In a toy with two separately driven wheels, this frame carries both motors and the inner ends of both gear trains. Measured from the axle line and the middle plane, the left motor's shaft lies at x -11.5, z 23.8, with its front face at y 13.5 to the left. Its can is 25 long and 20.1 by 15.1 across, with a 6.15 mm front boss. Its terminals stand on top, 22.5 behind the front face, and reach 10.9 above the shaft. Two 2 mm gear pins stand at x -12.5, z 12.6 and 1.1, starting at y 9.2, and the first gear's inner face runs at y 15.7. The right side is the same, turned half round about the vertical. Two 3 mm half axles meet in the middle, where each can press with 65 N. Covers close both sides at y ±15, held at x ±26.8, z 1 and 21. The chassis holds the frame from below at x ±20, z -15, and a circuit board rests at x ±15, z 39.5. The line needs 100,000 a year.

Both motors reach past the middle, so a frame split there would cut through each of them. I make one ABS moulding with a 1.6 mm web in the middle and a space on each side.

Each motor slides into a cup 14.3 mm deep that opens to the opposite side. It has 0.1 mm of room round the can, and a 1.5 mm end wall takes the front boss. The cans are 2.8 mm apart.

One bore runs right through for the axles. Half a degree of draft from each side brings it down from 3.4 mm to 3.15 in the middle, just where the axles' inner ends need support. The gear pins' seats taper in the same way and close to about 2.01 mm at the bottom.

A ring 0.55 mm high round the first pin holds that gear off the motor's cup. Everything draws sideways except the screw holes in feet and board posts, which need a slide below and one above.

The model, in build123d:

```python
"""Gearbox frame. Holds both motors crosswise, each in a cup that opens to the other side. The left side is -y."""

import math
from build123d import *

DRAFT = 1
COVE = 0.8
SMALL = dict(d=2.2, length=6.5, head=4.2, high=1.83, pilot=1.75, hole=2.5, boss=4.6, well=4.8)
LARGE = dict(d=2.6, length=8, head=4.9, high=2.16, pilot=2.05, hole=2.9, boss=5.4, well=5.5)
PIN_D = 2
MODULE = 0.5
PINION, BIG, LITTLE, OUTPUT = 9, 36, 10, 40
STAGE_ANGLES = (175, 90, 85)  # axle to second gear, to first gear, to motor
MOTOR_ROUND = 20.1
MOTOR_FLAT = 15.1
MOTOR_FACE = 13.5
CAN_EDGE = 0.5
BOX_HALF = 24.4
BOX_LOW = -12.7
BOX_TOP = 34.5
FRAME_Y = 15
GEAR_Y = 15.7
END_PLAY = 0.15
GEAR_PIN_Y = 9.2
AXLE_FREE = 3.15
BOX_EARS, EAR_D = [(x, z) for x in (-26.8, 26.8) for z in (1, 21)], 5.2
BOX_FEET_X, BOX_FEET_Z, BOARD_POST_X, BOARD_Z = 20, -15, 15, 39.5


def step(point, length, angle):
    return point[0] + length * math.cos(math.radians(angle)), point[1] + length * math.sin(math.radians(angle))


def centres(a, b):
    return MODULE * (a + b) / 2


SECOND = step((0, 0), centres(LITTLE, OUTPUT), STAGE_ANGLES[0])
FIRST = step(SECOND, centres(LITTLE, BIG), STAGE_ANGLES[1])
MOTOR = step(FIRST, centres(PINION, BIG), STAGE_ANGLES[2])


def level(z):
    return Plane.XY.offset(z)


def left(y):
    """The upright plane y to the left of the middle: it is sketched in x and z, and faces left."""
    return Plane.XZ.offset(y)


def posts(plane, spots, d, height, taper=DRAFT, mode=Mode.ADD):
    """Round posts or cored holes, d across on the plane. They narrow away from it by the taper; a negative height runs backward."""
    end = d / 2 - abs(height) * math.tan(math.radians(taper))
    with Locations(plane):
        with Locations(*[Pos(*spot) * Rot(180 * (height < 0), 0, 0) for spot in spots]):
            stand = (Align.CENTER, Align.CENTER, Align.MIN)
            Cone(d / 2, end, abs(height), align=stand, mode=mode) if taper else Cylinder(d / 2, abs(height), align=stand, mode=mode)


def holes(plane, spots, d, depth, lead=0.3):
    """Straight cored holes with a lead-in."""
    posts(plane, spots, d, depth, 0, Mode.SUBTRACT)
    if lead:
        posts(plane, spots, d + 2 * lead, math.copysign(1.2 * lead, depth), 45, Mode.SUBTRACT)


def pilots(plane, spots, d, depth):
    """Deep cored holes with a lead-in and half a degree of draft."""
    posts(plane, spots, d, depth, 0.5, Mode.SUBTRACT)
    posts(plane, spots, d + 0.6, math.copysign(0.36, depth), 45, Mode.SUBTRACT)


def blocks(plane, spots, long, wide, height, radius=0, taper=DRAFT, mode=Mode.ADD):
    """Drafted ribs, pads or pockets, sized on the plane like posts."""
    less = abs(height) * math.tan(math.radians(taper))
    for spot in spots:
        with BuildSketch(plane) as foot:
            with Locations(spot):
                RectangleRounded(long, wide, radius) if radius else Rectangle(long, wide)
        with BuildSketch(plane.offset(height)) as top:
            with Locations(spot):
                RectangleRounded(long - 2 * less, wide - 2 * less, max(radius - less, 0.2)) if radius else Rectangle(long - 2 * less, wide - 2 * less)
        loft([foot.sketch, top.sketch], ruled=True, mode=mode)


def creases(solid):
    """The edges at which a solid's faces meet at an angle."""
    def kinked(edge):
        first, *others = [face.normal_at(edge @ 0.5) for face in solid.faces() if edge in face.edges()]
        return any(first.get_angle(other) > 20 for other in others)
    return solid.edges().filter_by(kinked)


def box_outline(plane, less=0):
    x = BOX_HALF - less
    with BuildSketch(plane) as shape:
        Polygon((-x, BOX_LOW + less), (x, BOX_LOW + less), (x, BOX_TOP - less), (-x, BOX_TOP - less), align=None)
        fillet(vertices().group_by(Axis.Y)[0], 13 - less)
        fillet(vertices().group_by(Axis.Y)[-1], 6.5 - less)
    return shape.sketch


web = 0.8
with BuildPart() as half:
    loft([box_outline(left(0), -0.25), box_outline(left(FRAME_Y))], ruled=True)
    with BuildPart(mode=Mode.SUBTRACT) as pocket:
        loft([box_outline(left(web), 1.6), box_outline(left(FRAME_Y), 1.4)], ruled=True)
        blocks(left(FRAME_Y), [(MOTOR[0] - 5, MOTOR[1] + 5)], MOTOR_ROUND + 13.2, MOTOR_FLAT + 13.2, -FRAME_Y, 4, -0.5, Mode.SUBTRACT)
        posts(left(FRAME_Y), [FIRST, SECOND], 5, -FRAME_Y, -0.5, Mode.SUBTRACT)
        posts(left(FRAME_Y), [(0, 0)], 6.2, -FRAME_Y, -0.5, Mode.SUBTRACT)
        fillet(creases(pocket.part).filter_by(lambda e: 1 - FRAME_Y < e.center().Y < -web - 1), COVE)
        fillet(pocket.faces().sort_by(Axis.Y)[-1].edges(), COVE - 0.1)
    posts(left(FRAME_Y), BOX_EARS, EAR_D, -FRAME_Y, -0.5)
    blocks(left(FRAME_Y), [(x * 0.935, z) for x, z in BOX_EARS], 2.4, 3.2, -FRAME_Y, 0, -0.5)
    pilots(left(FRAME_Y), BOX_EARS, SMALL["pilot"], web - FRAME_Y)
    # The axles' bore runs right through, and bears them where it is narrowest, in the middle
    pilots(left(FRAME_Y), [(0, 0)], AXLE_FREE + 2 * FRAME_Y * math.tan(math.radians(0.5)), -FRAME_Y)
    # A raised thrust ring keeps the first gear, and the stubs that moulding leaves on its inner face, off the motor's cup
    posts(left(FRAME_Y), [FIRST], 4.8, GEAR_Y - END_PLAY - FRAME_Y, 0)
    holes(left(FRAME_Y), [FIRST], PIN_D + 0.71, GEAR_Y - END_PLAY - FRAME_Y, 0)
    # The gear pins' seats close on them at the bottom
    pilots(left(FRAME_Y), [FIRST, SECOND], PIN_D + 0.11, GEAR_PIN_Y - FRAME_Y)
    # The notch over the other motor's terminals
    blocks(left(FRAME_Y), [(-MOTOR[0], BOX_TOP)], 14, 5, 4.5 - FRAME_Y, 0, mode=Mode.SUBTRACT)
with BuildPart() as rooms:
    with BuildSketch(left(MOTOR_FACE)):
        with Locations(MOTOR):
            RectangleRounded(MOTOR_ROUND + 0.2, MOTOR_FLAT + 0.2, 4)
    extrude(amount=MOTOR_FACE + web, dir=(0, 1, 0), taper=-0.5)
    fillet(rooms.faces().sort_by(Axis.Y)[0].edges(), CAN_EDGE)
    posts(left(MOTOR_FACE), [MOTOR], 6.2, FRAME_Y - MOTOR_FACE, 0)
    posts(left(-web), [FIRST, SECOND], 2.4, GEAR_PIN_Y + web - 1.2, 0.5)
with BuildPart() as frame:
    add([half.part, Rot(0, 0, 180) * half.part])
    # Feet for the chassis screws and posts for the main board
    feet, tops = [(s * BOX_FEET_X, 0) for s in (-1, 1)], [(s * BOARD_POST_X, 0) for s in (-1, 1)]
    with BuildPart():
        posts(level(BOX_FEET_Z), feet, LARGE["boss"], 11, 0)
        posts(level(BOX_TOP - 1), tops, SMALL["boss"], BOARD_Z - BOX_TOP + 1, 0)
        extrude(box_outline(left(0), 1.2), 5, both=True, mode=Mode.SUBTRACT)
    add([rooms.part, Rot(0, 0, 180) * rooms.part], mode=Mode.SUBTRACT)
    holes(level(BOX_FEET_Z), feet, LARGE["pilot"], 6.9)
    holes(level(BOARD_Z), tops, SMALL["pilot"], -6)

result = frame.part
```
